What the user pulls to release a mitre saw's bevel stop is a knob on a 5 mm stem. It is pulled 5 mm against a spring that reaches about 11 N, then turned a quarter.

Use the outer face of the jam nut as datum; the knob seats on it. The M5 stem stands 7 mm proud of it. Use a stock brass insert, 6 mm outside and 8 mm long. A wing screw's grip passes beside the stem as the angle is changed, reaching within 10 mm of the axis and 1.5 mm above the datum. A thumb rest begins 31.5 mm to the right of the axis, and fingers must fit between it and the knob.

There are two on each saw, 40,000 a year, used with dusty hands.

Fingers have to get behind this knob, so the grip stands off on a hub 11 mm long. The hub is 14 mm across, which leaves 3 mm to the passing wing grip, and that grip stays 9.5 mm below the lobes.

A grip 30 mm across leaves 16.5 mm to the thumb rest. Six scallops give dusty fingers a hold for the quarter turn, and the outer edge is rounded.

It is moulded in PA6-GF30 over the brass insert, which stands on the core pin, so the plastic needs no thread of its own. A blind hole continues beyond the insert. The 8 mm thick grip is hollowed 4 mm deep from below, between hub and rim, to keep the section even and avoid sink marks. Slight tapers let both halves of the mould draw off.

CAD program (OpenSCAD, mm):

```openscad
// Star knob.

$fn = 96;
eps = 0.01;

STEM_D = 5;
KNOB_D = 30;
KNOB_T = 8;
KNOB_HUB_D = 14;
KNOB_HUB_L = 11;
LOBES = 6;
INSERT_D = 6;
INSERT_L = 8;

top = KNOB_HUB_L + KNOB_T;
rim_r = 2.5;
rim_steps = 24;

// half section of the knob, with its rounded top rim
module knob() {
    draft = atan(0.3 / KNOB_T);
    rim_x = KNOB_D / 2 - 0.3 - rim_r * (1 - sin(draft)) / cos(draft);

    polygon(concat(
        [
            [0, KNOB_HUB_L],
            [KNOB_D / 2, KNOB_HUB_L]
        ],
        [
            for (i = [0 : rim_steps])
                let (a = draft + (90 - draft) * i / rim_steps)
                [rim_x + rim_r * cos(a), top - rim_r + rim_r * sin(a)]
        ],
        [
            [KNOB_D / 2 - 4, top],
            [KNOB_D / 2 - 7, top - 0.8],
            [0, top - 1]
        ]
    ));
}

// finger scallops
module scallops() {
    for (i = [0 : LOBES - 1])
        rotate(180 / LOBES + i * 360 / LOBES)
            translate([KNOB_D / 2 + 6.5, 0, KNOB_HUB_L - eps])
                cylinder(h = KNOB_T + 2 * eps, r1 = 8, r2 = 8.4);
}

module recess() {
    polygon([
        [KNOB_HUB_D / 2, KNOB_HUB_L - eps],
        [KNOB_D / 2 - 4, KNOB_HUB_L - eps],
        [KNOB_D / 2 - 4, KNOB_HUB_L],
        [KNOB_D / 2 - 4.2, top - 4],
        [KNOB_HUB_D / 2 + 0.2, top - 4],
        [KNOB_HUB_D / 2, KNOB_HUB_L]
    ]);
}

module hub() {
    polygon([
        [0, 0],
        [KNOB_HUB_D / 2 - 0.3, 0],
        [KNOB_HUB_D / 2, KNOB_HUB_L],
        [0, KNOB_HUB_L]
    ]);
}

module bore() {
    polygon([
        [-eps, -eps],
        [INSERT_D / 2, -eps],
        [INSERT_D / 2, INSERT_L],
        [STEM_D / 2 - 0.4, INSERT_L],
        [STEM_D / 2 - 0.6, top - 4],
        [-eps, top - 4]
    ]);
}

difference() {
    rotate_extrude()
        difference() {
            union() {
                difference() {
                    knob();
                    recess();
                }
                hub();
            }
            bore();
        }
    scallops();
}
```
